Design the front upper member of a gantry wing, from which a spray bar hangs. The inner end face, against a welded flange, is the datum. An end post 50 mm wide is centred at 3,529 mm. Diagonals support the member every 870 mm, and braces hold it sideways every 950 mm. Brackets for the bar and for two stays are fixed by M8 bolts that cross it level at 724, 914, 1,294, 1,634, 1,914, 2,244, 2,609 and 2,799 mm. It carries 7 kN of compression; the filled bar adds 130 N. Right and left wings need one each, 20 a year in all, in wet air.

Eight bolts through a thin tube decide the section as much as the load does. With 50 × 30 × 1.5 mm S235 tube, 50 mm side upright, the bolts cross the short way at mid-height, where bending stress is lowest.

Each hole is 12.2 mm, for a welded sleeve that keeps the bolt from crushing the walls. A pair of holes leaves about 188 mm², so 7 kN gives 37 MPa. Sideways, over 950 mm, Euler's load is about 80 kN, over ten times the 7 kN.

It is sawn to 3,554 mm, flush with the end post's outer edge, and drilled in a jig. All holes lie on the centreline and go right through, so one piece serves either wing. After welding, the wing is powder coated.

CAD program (CadQuery, mm):

```python
"""Front chord. It runs along z from its inner end face at z = 0, and its upright 50 mm side lies along x.

CENTRE_END, END_POST_X, STAY_XS and HANGERS count from the gantry's middle, 391 mm inward of that face.
"""

import cadquery as cq

SIDES = (1, -1)  # right, left
SLEEVE_HOLE = {6: 10.2, 8: 12.2}
CHORD = (50, 30, 1.5)
CENTRE_END = 375
END_POST_X = 3920
FLANGE_T = 8
STAY_XS = (1685, 2635)
ROOT_X, WING_END = CENTRE_END + 2 * FLANGE_T, END_POST_X + CHORD[0] / 2
HANGERS = [(1210, 95), (2165, 140), (3095, 95)]  # place, and half the distance between its chord bolts


def box_tube(section, length):
    """Rectangular tube from z = 0."""
    width, depth, wall = section
    centred = (True, True, False)
    outer = cq.Workplane("XY").box(width, depth, length, centered=centred).edges("|Z").fillet(2 * wall)
    bore = (
        cq.Workplane("XY")
        .box(width - 2 * wall, depth - 2 * wall, length, centered=centred)
        .edges("|Z")
        .fillet(wall)
    )
    return outer.cut(bore)


bolt_xs = [*STAY_XS, *[x + s * half for x, half in HANGERS for s in SIDES]]

result = (
    box_tube(CHORD, WING_END - ROOT_X)
    .copyWorkplane(cq.Workplane("XZ", origin=(0, -CHORD[1] / 2, 0)))
    .pushPoints([(0, x - ROOT_X) for x in bolt_xs])
    .hole(SLEEVE_HOLE[8])
)
```
